Design the block that joins a ball nut to the lifter's slide plate on a plasma cutting table's torch station.

Datum: the screw's axis and the underside of the nut's flange. In mm:

- Nut: body 28 across and 32 long below the flange. Six M5 screws on a 38 circle, at 45, 90 and 135 degrees to either side of the front-to-back line. Screw 16 across.
- Slide plate: its back is 21 in front of the axis. Screws can come through it from the front.
- The block travels in a groove of the carriage, 52 wide, whose floor is 22 behind the axis.
- Lower stop: with the slide at its lowest, the top of a rubber buffer is 62 below the datum. The block has to meet it soon after the travel ends.

The servo can push with 2.0 kN along the screw, either way. Weight counts, since the lifter raises it. Metal dust around. We make 40 a year.

The groove and the slide plate leave a slim space, so the block is 41 mm deep and 48 mm wide. That gives 2 mm of clearance at the groove's floor and on each side, and the front face lies flat on the slide plate.

Its height is 60 mm. The nut needs only 32 mm, but the longer block brings the underside to 2 mm above the rubber buffer at the end of travel, so it serves as the lower stop as well.

The 28 mm seat is bored 34 mm deep, 2 mm more than the nut's body, so the flange seats first. An 18 mm bore lets the screw through below. Six M5 threads round the seat take the flange.

Four M6 threads in the front face, 34 mm apart across and 22 mm in height, hold the block to the slide. They lie to the sides of the bore, where there is metal for 14 mm of thread.

It is milled from 6061 bar for low weight and left bare.

The model, in CadQuery:

```python
"""Nut housing."""

import math
import cadquery as cq


def polar(radius, degrees):
    return radius * math.cos(math.radians(degrees)), radius * math.sin(math.radians(degrees))


PITCH = {3: 0.5, 4: 0.7, 5: 0.8, 6: 1, 8: 1.25, 10: 1.5, 12: 1.75, 16: 2, 24: 3}
FLANGE_H = 36
LEAD_IN = 0.8
CARRIAGE_BACK = 14
SLIDE_BACK = -CARRIAGE_BACK - FLANGE_H
SCREW_X = -29
SCREW_D = 16
NUT_HOUSING_W = 48
NUT_HOUSING_H = 60
NUT_D = 28
NUT_HOUSING_BACK, NUT_SEAT_L = 20, 34
NUT_HOLES = [polar(19, a) for a in (45, 90, 135, 225, 270, 315)]
HOUSING_FRONT = SLIDE_BACK - SCREW_X


def tap(body, at, d, depth):
    """Blind threads; the core hole runs three pitches deeper."""
    core = at.circle(round(d - PITCH[d] + 0.01, 1) / 2).extrude(-(depth + 3 * PITCH[d]))
    thread = at.circle(d / 2).extrude(-depth)
    return body.cut(core).cut(thread)


part = (
    cq.Workplane("XY", origin=(HOUSING_FRONT, 0, -NUT_HOUSING_H))
    .box(
        NUT_HOUSING_BACK - HOUSING_FRONT,
        NUT_HOUSING_W,
        NUT_HOUSING_H,
        centered=(False, True, False),
    )
    # The nut's seat, and the screw's bore below it.
    .faces(">Z")
    .workplane(origin=(0, 0, 0))
    .cboreHole(SCREW_D + 2, NUT_D, NUT_SEAT_L)
    # A chamfer at the mouth of a seat.
    .faces(">Z")
    .edges("%CIRCLE")
    .chamfer(LEAD_IN)
)

part = tap(part, cq.Workplane("XY").pushPoints(NUT_HOLES), 5, 12)

front = cq.Plane(origin=(HOUSING_FRONT, 0, -41), xDir=(0, 1, 0), normal=(-1, 0, 0))
part = tap(part, cq.Workplane(front).rarray(34, 22, 2, 2), 6, 14)

result = part
```
